Give the robot deer a tail that also holds its charging socket. X points forward and Z up from the floor; the part is centred on y 0.

- It sits on the body's rounded rear, whose surface at y 0 lies at x −259 at z 80, −257 at z 120 and −236 at z 170.
- Two 2.9 mm screws come from inside the body at z 92 and 135. They pass 3 mm floors at x −246, at the bottom of 6.6 mm round recesses in the body.
- Below z 48 a deck ends at x −247; stay off it.
- Socket: M12 thread, 14 mm collar outside, nut inside, axis along X at z 64, panel about 2 mm thick. Behind its collar it reaches 18 mm inward, through a 20 mm round hole in the body. The plug is pushed in daily.
- Keep 20 mm above the floor.

Children kick and pull at it, up to 90 N. Indoor use, 1,000 pieces a year.

The tail is half an egg, 62 mm in radius and 190 mm tall before trimming, moulded in black ABS with a 2.5 mm wall. It draws straight backward.

Where an egg meets a curved body its edge would run out to a feather, which moulds badly and chips. I trim the rim so that it ends in a blunt land on the body, at least 1 mm high.

Two posts, 5.6 mm at the tip, reach into the body's recesses and seat on their floors. Screws from inside pull them tight, and no screw shows. The pilot holes are 16 mm deep.

The socket gets a flat 18 mm seat at x −268, with 2 mm of wall behind it. Its 12.2 mm hole is drilled where the gate was, so the gate leaves no mark.

The lower end closes just above the 20 mm floor line. The posts' hold under 90 N is to be tested.

CAD program (CadQuery, mm):

```python
"""Tail cover."""

import math
import cadquery as cq

RING_Z = 598
THIN_WALL = 2
DRAFT = 0.75  # degrees, on ribs, bosses and pins
LAP = 3
RING_GAP, BASE_GAP = 1.5, 0.8  # over and under the body shells: room for their shrinkage and for warmth
BOSS_D = 5.6
PILOT_D = 2.3
FLOOR_GAP, SKIRT_Z = 20, 48
SKIRT = [(131, 0), (130, 30), (127, 56), (126, 72), (130, 84), (139, 94), (141, 112), (60, 135), (-150, 120), (-228, 90), (-242, 55), (-246, 25),
         (-247, 0)]  # half the deck's outline (x, y); only its last point, the rear end, is used here
BODY = [(SKIRT_Z + BASE_GAP, 127, 250, 172, 2, 2.2), (80, 128, 259, 176, 2, 2.15), (120, 127, 257, 177, 1.95, 2.1), (170, 125, 236, 171, 1.9, 1.95),
        (230, 124, 191, 153, 1.9, 1.85), (290, 122, 142, 129, 1.9, 1.85), (350, 116, 101, 104, 1.9, 1.85), (410, 106, 72, 86, 1.9, 1.9),
        (470, 93, 60, 75, 1.9, 1.95), (535, 78, 59, 67, 1.95, 2), (RING_Z - RING_GAP, 63, 62, 62.5, 2, 2)]
TAIL_X, TAIL_Z, TAIL_R, TAIL_HALF = -216, 98, 62, 95
TAIL_LAND, TAIL_TRIM, TAIL_DRAFT = 1, 0.3, 5  # the blunt edge on the rump: its least height, how far it stands back from the curve, degrees
TAIL_SCREWS, TAIL_SEAT_X = [(0, 92), (0, 135)], -246
CHARGE_Z = 64
CHARGE_X = -268
X, Y, Z = cq.Vector(1, 0, 0), cq.Vector(0, 1, 0), cq.Vector(0, 0, 1)
SLOPE = math.tan(math.radians(DRAFT))
FAR = 1200


def polar(radius, degrees):
    return radius * math.cos(math.radians(degrees)), radius * math.sin(math.radians(degrees))


def rod(d, start, length, draft):
    """A round rod from start towards the rear; with its draft it widens on its way, or narrows."""
    return cq.Workplane(obj=cq.Solid.makeCone(d / 2, d / 2 + draft * SLOPE * length, length, cq.Vector(*start), X * -1))


def spheroid(radius, half):
    """An egg about the tail's upright axis; its seam lies on the side of the body."""
    side = cq.Plane(origin=(TAIL_X, 0, TAIL_Z), xDir=(0, 0, 1), normal=(0, 1, 0))
    return cq.Workplane(side).ellipseArc(half, radius, 0, 180, startAtCurrent=False).close().revolve(360, (0, 0, 0), (1, 0, 0))


def even(rows, count):
    """Rows at even steps, on curves that pass through the given ones and never overshoot them."""
    steps = [math.hypot(b[0] - a[0], max(abs(v - u) for u, v in zip(a[1:], b[1:]))) for a, b in zip(rows, rows[1:])]
    rates = [[(v - u) / h for u, v in zip(a, b)] for a, b, h in zip(rows, rows[1:], steps)]
    slopes = [rates[0], *([2 * p * q / (p + q) if p * q > 0 else 0 for p, q in zip(a, b)] for a, b in zip(rates, rates[1:])), rates[-1]]
    out = []
    for i in range(count):
        s, k = i * sum(steps) / (count - 1), 0
        while k < len(steps) - 1 and s > steps[k]:
            s, k = s - steps[k], k + 1
        t, h = s / steps[k], steps[k]
        out.append([(1 + 2 * t) * (1 - t) ** 2 * a + t * (1 - t) ** 2 * h * p + t * t * (3 - 2 * t) * b + t * t * (t - 1) * h * q
                    for a, b, p, q in zip(rows[k], rows[k + 1], slopes[k], slopes[k + 1])])
    return out


def arch(half, rise, fullness, count):
    """Points (u, v) on half an oval from (half, 0) over (0, rise) to (-half, 0), closer together where it turns more."""
    fine = []
    for k in range(241):
        c, s = math.cos(math.pi * k / 240), abs(math.sin(math.pi * k / 240))
        size = (abs(c) ** fullness + s ** fullness) ** (1 / fullness)
        fine.append(complex(c / size * half, s / size * rise))
    moves = [b - a for a, b in zip(fine, fine[1:])]
    length = sum(map(abs, moves))
    turns = [abs(math.atan2((b / a).imag, (b / a).real)) for a, b in zip(moves, moves[1:])]
    run = [0]
    for move, turn in zip(moves, turns + turns[-1:]):
        run.append(run[-1] + abs(move) / length + 0.1 * turn)
    points = []
    for k in range(count + 1):
        s = run[-1] * k / count
        i = min(sum(r <= s for r in run) - 1, 239)
        p = fine[i] + moves[i] * (s - run[i]) / (run[i + 1] - run[i])
        points.append((p.real, p.imag))
    return points


def spline(points):
    return cq.Edge.makeSpline(points, parameters=list(range(len(points))))


def outline(points):
    """A smooth wire along the points, shut by a straight line."""
    return cq.Wire.assembleEdges([spline(points), cq.Edge.makeLine(points[-1], points[0])])


def body_rings():
    """Half sections of the back; each begins a little beyond the seam, which gives its draft."""
    past = LAP + 1
    return [[cq.Vector(past - x, y, z) for y, x in arch(half, back + past, fullness, 16)]
            for z, _, back, half, _, fullness in even(BODY, 24)]


def first_hit(solid, y, z):
    """Where a line from the rear meets the solid."""
    line = cq.Edge.makeLine(cq.Vector(TAIL_X - 2 * TAIL_R, y, z), cq.Vector(0, y, z))
    return min(vertex.X for vertex in line.intersect(solid).Vertices())


def below(height):
    """All that lies under the tail's sloping floor."""
    floor = cq.Plane(origin=(TAIL_X, 0, height), xDir=(0, 1, 0), normal=(0.05, 0, 1))
    return cq.Workplane(floor).rect(2 * FAR, 2 * FAR).extrude(-FAR)


def tail_outline(body):
    """A drafted prism that trims the cover where it thins out on the rump, so that it ends in a land."""
    rim = []
    for angle in range(-35, 216, 10):
        ray, size = cq.Vector(0, polar(TAIL_R, angle)[0], polar(TAIL_HALF, angle)[1]), 0.8
        for _ in range(8):  # from rump to cover and back
            point = ray * size + Z * TAIL_Z
            x = first_hit(body, point.y, point.z) - TAIL_LAND
            size = math.sqrt(1 - ((x - TAIL_X) / TAIL_R) ** 2)
        rim.append((x, ray * size + Z * TAIL_Z, ray.normalized()))

    def section(at):
        arc = [point + X * at + out * ((at - x) * math.tan(math.radians(TAIL_DRAFT)) - TAIL_TRIM) for x, point, out in rim]
        corners = [arc[-1], cq.Vector(at, arc[-1].y, 0), cq.Vector(at, arc[0].y, 0), arc[0]]
        return cq.Wire.assembleEdges([spline(arc), *(cq.Edge.makeLine(a, b) for a, b in zip(corners, corners[1:]))])

    return cq.Workplane(obj=cq.Solid.makeLoft([section(TAIL_X - TAIL_R - 1), section(TAIL_X + 5)], True))


body_outer = cq.Solid.makeLoft([outline(ring) for ring in body_rings()])

tail_cover_form = (
    spheroid(TAIL_R, TAIL_HALF)
    .intersect(tail_outline(body_outer), clean=False)
    .cut(below(FLOOR_GAP), clean=False)
    .cut(rod(18, (CHARGE_X, 0, CHARGE_Z), 15, 2), clean=False)  # the charging socket's seat
)

deck_end = (
    cq.Workplane("XZ")
    .polyline([(TAIL_X + 5, 10), (SKIRT[-1][0] - 1, 10), (SKIRT[-1][0] - 0.5, SKIRT_Z + 1), (TAIL_X + 5, SKIRT_Z + 1)])
    .close()
    .extrude(TAIL_R, both=True)
)
tail_cover_hollow = (
    spheroid(TAIL_R - 2.5, TAIL_HALF - 2.5)
    .cut(below(FLOOR_GAP + 2.5), clean=False)
    .union(cq.Workplane(obj=body_outer.translate(cq.Vector(-0.1, 0, 0))), clean=False)
    .union(deck_end, clean=False)
    .cut(rod(22, (CHARGE_X + THIN_WALL, 0, CHARGE_Z), 15, 2), clean=False)
)
for y, z in TAIL_SCREWS:
    boss = rod(BOSS_D, (TAIL_SEAT_X, y, z), 40, 0.7)
    pilot = rod(PILOT_D, (TAIL_SEAT_X + 0.5, y, z), 16 + 0.5, -0.7)
    tail_cover_hollow = tail_cover_hollow.cut(boss, clean=False).union(pilot, clean=False)

tail_beyond = cq.Workplane("YZ", origin=(TAIL_X - 1, 0, TAIL_Z)).rect(2 * FAR, 2 * FAR).extrude(FAR)
charge_hole = (  # drilled, where the gate was
    cq.Workplane("YZ", origin=(TAIL_X - TAIL_R - 1, 0, CHARGE_Z))
    .circle(12.2 / 2)
    .extrude(CHARGE_X - TAIL_X + TAIL_R + THIN_WALL + 1.5)
)

# the outer form, less all that lies beyond the parting, its hollow and the hole that is drilled later
result = (
    tail_cover_form
    .cut(tail_beyond, clean=False)
    .cut(tail_cover_hollow, clean=False)
    .cut(charge_hole, clean=False)
)
```
